The top half of a robot's camera housing has two jobs: it covers the camera, and it carries the servo that fires an elastic band. One per robot, 2,000 a year.

Datum: z = 0 at the housing's lower clip face, x forward. The base meets you at z = 17.5. It is 32 mm wide, from x = -22 to 23, but its top 1.4 mm is set in by 0.6 all round, as a groove along the seam. Its front rim has a notch 6.15 mm deep, 15.3 wide at the seam and 8.15 at the bottom, which you must fill. Two 2.2 mm screws come up at (-14.5, ±9.5) and end at z = 24.7.

The lens, 9 mm across, looks forward at z = 29 and ends at x = 22.1. Its board stands at x = 9 to 10.6, with a round top of 13 mm radius about the lens.

A 21 mm cube clips on top with its middle at x = -11 and its face at z = 30.2, by a tab 14.4 mm square, 2.5 high, neck 11.6, button 5.6. A like tab on the cube's front reaches x = 2.5, from z = 33.5 to 47.9. The band pulls it forward with 6.6 N and tips it with 0.4 N m. The servo overhead leaves room up to z = 50.

Since the band always pulls forward, the slot for the cube opens to the rear and has its stop in front, at x = -3.7. The load then presses the tab home, and the click only has to hold it when the band is off.

That slot lies on a flat shoulder at z = 30. Its floor is a leaf 1.6 mm thick with a hole for the tab's button; the core cuts it free from inside. In front of the shoulder, from x = 3.2, a round head follows the board's top and ends near z = 45, under the servo.

I mould the hood in ABS, since the leaf must flex and the shoulder must be stiff. Its walls are 1.8 mm. A shoulder that is solid round the slot would be 4 mm thick, 2.2 times as much, and would sink where the cube sits. So it has pockets from inside, 2.2 mm deep, beside the slot and in front of it, which leave 1.8 mm above them and 1.8 mm next to the slot; the bosses and their holes reach up into them. Two bosses, 5 mm across, run from the shoulder's underside to the seam and take 7.2 mm of each screw, so the pull goes straight into the base. The lens looks through a 9.2 mm hole, countersunk outside so that its edge stays out of the picture. A tongue fills the notch in the base.

The model, in build123d:

```python
"""Camera hood. Upper half of the camera: round head with the lens hole, and a slot on its shoulder."""

import math
from build123d import *

DRAFT = 0.6
GAP = 0.2  # between the faces of two clipped pieces; their seats close it
TAB, TAB_NECK, TAB_HIGH, TAB_LAND, TAB_BEVEL = 14.4, 11.6, 2.5, 0.9, 0.25
FLANK_ANGLE = 20  # from the face: so flat that a load doesn't wedge the lips apart
CLIP_PLAY, FLANK_PLAY = 0.1, 0.05  # a side; under the head, where small ribs on the cube's tab take it up
SEAT = 16
CATCH_D = 5.6
TRACK_DEEP, RAMP_FROM, RAMP_TO = 0.5, 3.2, 5  # the button runs in free, and up a ramp to its hole
LEAF_WIDE, SLIT = TAB_NECK + 2 * CLIP_PLAY, (TAB - TAB_NECK) / 2 - TAB_BEVEL
LEAF_THICK, LEAF_ROOT, LEAF_TIP = 1.6, -6.5, 7.3
CUBE = 21
CAMERA_REAR, CAMERA_FRONT, CAMERA_WIDE, CAMERA_HEAD_REAR = -22, 23, 32, 3.2
CAMERA_SEAM = 17.5
CAMERA_SHOULDER = 30
LENS_Z = 29
CAMERA_WALL = 1.8
CHIN_WIDE, CHIN_TIP, CHIN_DEEP, LENS_D = 15, 8, 6, 9
RISER_X = -11
CAMERA_SCREWS = [(-14.5, -9.5), (-14.5, 9.5)]


def lean(height, angle=DRAFT):
    """How far a drafted wall leans over that height."""
    return height * math.tan(math.radians(angle))


def flank(x):
    """The height of the tab's flank at x from its middle."""
    return TAB_HIGH - TAB_LAND - lean(TAB / 2 - x, FLANK_ANGLE)


def dovetail(play=0.0, lift=0.0, sink=0.0, root=0.6):
    """The clip's section: a neck that flares to a bevelled head. A slot has play at its sides and floor and lift under the head, and its floor may be sunk."""
    neck, head, top = TAB_NECK / 2 + play, TAB / 2 + play, TAB_HIGH + play + sink
    half = [(neck, -root), (neck, flank(neck) - lift), (head, flank(head) - lift), (head, top - TAB_BEVEL), (head - TAB_BEVEL, top)]
    return [*half, *[(-x, z) for x, z in half[::-1]]]


def rail(stations, root=0.6):
    """A dovetail along y through (y,) or (y, play, lift, sink) stations, its head toward +z."""
    return Solid.make_loft([Wire.make_polygon([(x, y, z) for x, z in dovetail(*section, root=root)]) for y, *section in stations], ruled=True)


def seat(x=(-SEAT / 2, SEAT / 2), y=(-SEAT / 2, SEAT / 2)):
    """What a clip's face at z = 0 bears on."""
    return Solid.make_box(x[1] - x[0], y[1] - y[0], 0.4 + GAP / 2, Plane((x[0], y[0], -0.4)))


def slot_through(stations):
    """What the female clip takes out of a face at z = 0 that looks toward +z. It runs along y through (y, floor sunk, walls drafted) stations."""
    cut = rail([(y, CLIP_PLAY + draft, FLANK_PLAY + draft, sink) for y, sink, draft in stations], root=2)
    return cut.moved(Location((0, 0, GAP), (0, 180, 0)))


STOP, FLOOR_DEEP = -TAB / 2 - CLIP_PLAY, TAB_HIGH + CLIP_PLAY - GAP
SUNK_FLOOR = FLOOR_DEEP + TRACK_DEEP


def slot(start, end):
    return slot_through([(start, 0, 0), (end, 0, 0)])


def track(end):
    """The button's way in from a mouth at y = end, and the ramp at which it bends the leaf."""
    with BuildPart() as way_in:
        with BuildSketch(Plane.YZ):
            Polygon((RAMP_FROM, -FLOOR_DEEP), (RAMP_TO, -SUNK_FLOOR), (end, -SUNK_FLOOR), (end, -FLOOR_DEEP), align=None)
        extrude(amount=LEAF_WIDE / 2, both=True)
    return way_in.part


def blind_slot(end):
    """A slot with one mouth, and a stop for the tab."""
    return slot(STOP, end) + track(end)


def slits(start, end, tip, wide=LEAF_WIDE, deep=LEAF_THICK):
    """What cuts a leaf free in a slot's floor, from y = start to its tip."""
    with BuildPart() as cut:
        with BuildSketch(Plane.XY.offset(-FLOOR_DEEP)):
            with Locations((0, start)):
                Rectangle(wide + 2 * SLIT, end - start, align=(Align.CENTER, Align.MIN))
                Rectangle(wide, tip - start, align=(Align.CENTER, Align.MIN), mode=Mode.SUBTRACT)
        extrude(amount=-deep)
    return cut.part


def catch_hole(deep):
    """The hole in a slot's floor that the button clicks into."""
    return Solid.make_cylinder(CATCH_D / 2, deep + 0.5, Plane.XY.offset(-FLOOR_DEEP - deep))


def free_leaf(place, wide=LEAF_WIDE):
    """The slits and the hole of a leaf that is cored from behind."""
    return [slits(LEAF_ROOT, LEAF_TIP + SLIT, LEAF_TIP, wide).moved(place), catch_hole(LEAF_THICK).moved(place)]


def facing(origin, out, along):
    """The place of a clip on a face: out of the face, and along its slot or its pull."""
    return Plane(origin, x_dir=Vector(along).cross(Vector(out)), z_dir=out).location


def chin(grow):
    """The hood's tongue in the camera's face, seen from the front."""
    with BuildSketch(Plane.YZ.offset(CAMERA_FRONT)) as tongue:
        low = CAMERA_SEAM - CHIN_DEEP - grow
        Polygon((-CHIN_TIP / 2 - grow / 2, low), (CHIN_TIP / 2 + grow / 2, low), (CHIN_WIDE / 2 + grow, CAMERA_SEAM), (-CHIN_WIDE / 2 - grow, CAMERA_SEAM), align=None)
    return tongue.sketch


def camera_arch(inset, shoulder):
    """The hood's form, drawn in by inset: a round head in front, a flat shoulder behind."""
    half, top = CAMERA_WIDE / 2 - inset, LENS_Z + CAMERA_WIDE / 2
    crown = half - lean(LENS_Z - CAMERA_SEAM)
    with BuildSketch() as front:
        with BuildLine():
            Polyline((-crown, LENS_Z), (-half, CAMERA_SEAM), (half, CAMERA_SEAM), (crown, LENS_Z))
            ThreePointArc((crown, LENS_Z), (0, LENS_Z + crown - lean(crown)), (-crown, LENS_Z))
        make_face()
    rear, back, nose = CAMERA_REAR + inset, CAMERA_HEAD_REAR + inset, CAMERA_FRONT - inset
    side = [(rear, CAMERA_SEAM), (nose, CAMERA_SEAM), (nose - lean(top - CAMERA_SEAM), top), (back + lean(top - shoulder), top), (back, shoulder), (rear + lean(shoulder - CAMERA_SEAM), shoulder)]
    with BuildPart() as arch:
        extrude(Plane.YZ * front.sketch, amount=CAMERA_WIDE, both=True)
        with BuildSketch(Plane.XZ):
            Polygon(*side, align=None)
        extrude(amount=CAMERA_WIDE, both=True, mode=Mode.INTERSECT)
        fillet(arch.edges().filter_by(lambda e: e.bounding_box().size.Z > 5 and abs(e.center().X - back) > 5), max(1.8 - inset, 0.5))
    return arch.part


HOOD_CLIP = facing((RISER_X, 0, CAMERA_SHOULDER), (0, 0, 1), (-1, 0, 0))
HOOD_CEILING, SLOT_UNDER = CAMERA_SHOULDER - CAMERA_WALL, CAMERA_SHOULDER - FLOOR_DEEP - LEAF_THICK


def lens_hole():
    with BuildPart() as hole:
        with Locations(Plane.YZ.offset(CAMERA_FRONT + 1) * Pos(0, LENS_Z)):
            CounterSinkHole(LENS_D / 2 + 0.1, LENS_D / 2 + 2.1, CAMERA_WALL + 1.6, 90, mode=Mode.ADD)
    return hole.part


with BuildPart() as hood:
    add(camera_arch(0, CAMERA_SHOULDER))
    shoulder = hood.faces().filter_by(Plane.XY).sort_by(Axis.Z)[-1]
    fillet(shoulder.edges().filter_by(lambda e: e.center().X < CAMERA_HEAD_REAR - 1), 1)
    add(camera_arch(CAMERA_WALL, HOOD_CEILING), mode=Mode.SUBTRACT)
    with BuildSketch(Plane.XY.offset(HOOD_CEILING)):  # the ceiling steps down only round the slot, so that the shoulder doesn't sink
        with Locations((RISER_X - STOP + CAMERA_WALL, 0)):
            Rectangle(RISER_X - STOP - CAMERA_REAR + CAMERA_WALL / 2, 2 * (CAMERA_WALL - STOP), align=(Align.MAX, Align.CENTER))
    extrude(amount=SLOT_UNDER - HOOD_CEILING, taper=DRAFT)
    with BuildSketch(Plane.XY.offset(CAMERA_SEAM)):
        with Locations((CAMERA_FRONT, 0)):
            Rectangle(CAMERA_WALL, CHIN_WIDE + 2, align=(Align.MAX, Align.CENTER))
    tongue = extrude(amount=-CHIN_DEEP, taper=DRAFT, mode=Mode.PRIVATE)
    add(tongue & extrude(chin(0), amount=-CAMERA_WALL, mode=Mode.PRIVATE))
    with BuildSketch(Plane.XY.offset(HOOD_CEILING)):  # screw bosses
        with Locations(*CAMERA_SCREWS):
            Circle(2.5)
    extrude(amount=CAMERA_SEAM - HOOD_CEILING, taper=DRAFT)
    with BuildSketch(Plane.XY.offset(CAMERA_SEAM)):
        with Locations(*CAMERA_SCREWS):
            Circle(0.9)
    extrude(amount=HOOD_CEILING - CAMERA_SEAM + 0.2, taper=DRAFT, mode=Mode.SUBTRACT)
    add(seat().moved(HOOD_CLIP))
    add([blind_slot(CUBE).moved(HOOD_CLIP), *free_leaf(HOOD_CLIP), lens_hole()], mode=Mode.SUBTRACT)

result = hood.part
```
